A fixed glass pane of a shower stands in an upright groove at each side edge. The pane lies against one wall of the groove; this piece fills the gap at the other wall, on the shower side.

- The gap is 3 mm wide and 2,000 mm high. The pane reaches at least 14 mm into the groove.
- At the mouth, a nib on the groove's wall narrows the gap by 0.6 mm over the first 1.4 mm of depth. The edge of that wall is 1.4 mm thick.
- It goes in last, pushed in by hand from the shower side with the glass in place, and must not creep out.
- It presses the pane against the far wall, and leads water off the joint.
- Hot water, soap and cleaners.
- Two per enclosure, 40,000 a year.

The piece must go in easily and come out hard, so the shape is a finned strip. I extrude it in TPE, which is soft enough to bend by hand, and cut it to 2,000 mm.

A 1.4 mm back lies on the groove's wall and reaches 12 mm deep, less than the pane. Three fins, 0.8 mm thick, lean toward the mouth. They fold as the strip goes in and dig into the glass if it is pulled. Free, they reach 0.7 mm past the glass face, and that bend presses the pane over.

Behind the nib the back thickens to fill the space, so the strip snaps in; its leading corner is bevelled to pass the nib. The head covers the 1.4 mm edge of the wall and slopes from 2.5 mm high at the glass to 1 mm, so water runs off the joint.

The model, in CadQuery:

```python
"""Gasket."""

import math

import cadquery as cq

HEIGHT = 2000
GLASS = 6
WALL = 1.4
GROOVE_W = 9
NIB = 0.6
LIP_T, LIP_PRESS = 0.8, 0.7  # soft lips, and how far each is bent by what it seals on
GASKET_D, GASKET_T, GASKET_FINS = 12, 1.4, (4.5, 8, 11.5)


def lip(root, tip, thickness=LIP_T):
    """A thin lip between two centres; it seals by bending, with little force."""
    dx, dy = tip[0] - root[0], tip[1] - root[1]
    return (
        cq.Workplane("XY")
        .center((root[0] + tip[0]) / 2, (root[1] + tip[1]) / 2)
        .slot2D(math.hypot(dx, dy) + thickness, thickness, math.degrees(math.atan2(dy, dx)))
        .extrude(HEIGHT)
    )


def make_gasket():
    """A finned strip between the fixed pane, at x = 0, and the wall of its groove."""
    gap = GROOVE_W - GLASS
    back = gap - GASKET_T
    strip = (
        cq.Workplane("XY")
        .polyline([(back, 0), (back, -GASKET_D), (gap - NIB, -GASKET_D), (gap, 2 - GASKET_D), (gap, -WALL), (gap - NIB, -WALL),
                   (gap - NIB, 0), (gap + WALL, 0), (gap + WALL, 1), (0, 2.5), (0, 0)])
        .close()
        .extrude(HEIGHT)
    )
    for depth in GASKET_FINS:
        strip = strip.union(lip((back + LIP_T / 2, -depth), (LIP_T / 2 - LIP_PRESS, 2.5 - depth)))
    return strip


result = make_gasket()
```
